A tracked loader of about 1,000 kg, loaded, must be dragged out of a culvert when it is dead. Design the eye at each side of its tail.

Measure forward from the outer face of the tail skin and up from the top of the steel tray. A 10 mm cheek plate stands on the tray and ends 42 forward, where it is 66 high. The eye goes against its inner face. The tray's rear edge turns up: the bend starts 10 forward, and the lip is 28 high. The battery's foot leaves 15 mm beside the cheek, from 47 forward onward. Tray and cheek are weldable steel. The skin will be slotted to suit.

The shackle has a 16 mm pin and lugs 34 across, and must clear the skin. Stay within 50 mm behind the skin. One eye may take 10 kN, up to 10° off line. Wet sand; 120 a year.

The pull has to pass over the tray's lip and into tray and cheek, so one flat plate does the job: S355, 10 mm, laser-cut, welded to both and painted. It fits the 15 mm beside the battery.

The foot runs 125 mm along the tray and ends 17 ahead of the skin, before the bend starts. From there the underside steps up to 37 above the tray, 9 clear of the lip. An 8 mm radius eases that inner corner.

The hole is 24, its centre 20 behind the skin, so the shackle's 17 mm lug radius clears. A rim of 24 radius leaves 12 mm of steel all round and ends 44 behind the skin.

At 10° off line, 1.74 kN bends the 48 × 10 neck over 62 mm from the cheek's end: 108 N m / 800 mm³ = 135 MPa. The direct pull adds 21. S355 has room for both.

The model, in OpenSCAD:

```openscad
// Tow eye. Stands on the tray against a cheek, and reaches over the tray's lip.
//
// x points to the rear and y up: the skin's outer face is at x = 1762, the tray's top at y = 134.

$fn = 96;

CHEEK_TAIL = [[1720, 200], [1340, 240], [1280, 445]];
TOW_EYE = [1782, 195];
TOW_HOLE = 24;
TOW_EYE_X = [1620, 1745];
BOX_BOTTOM = 130;
FRAME_T = 4;
LUG_T = 10;
LIP_R = 8;

front = TOW_EYE_X[0];
lip = TOW_EYE_X[1];
foot = BOX_BOTTOM + FRAME_T;
low = TOW_EYE[1] - TOW_HOLE;
high = TOW_EYE[1] + TOW_HOLE;

module outline() {
    // The hollow where the eye reaches over the lip
    offset(r = -LIP_R) offset(delta = LIP_R) union() {
        polygon([
            [front, foot],
            [lip, foot],
            [lip, low],
            [TOW_EYE[0], low],
            [TOW_EYE[0], high],
            [CHEEK_TAIL[0][0], high],
            [front, low]
        ]);
        translate(TOW_EYE) circle(r = TOW_HOLE);
    }
}

linear_extrude(height = LUG_T)
    difference() {
        outline();
        translate(TOW_EYE) circle(d = TOW_HOLE);
    }
```
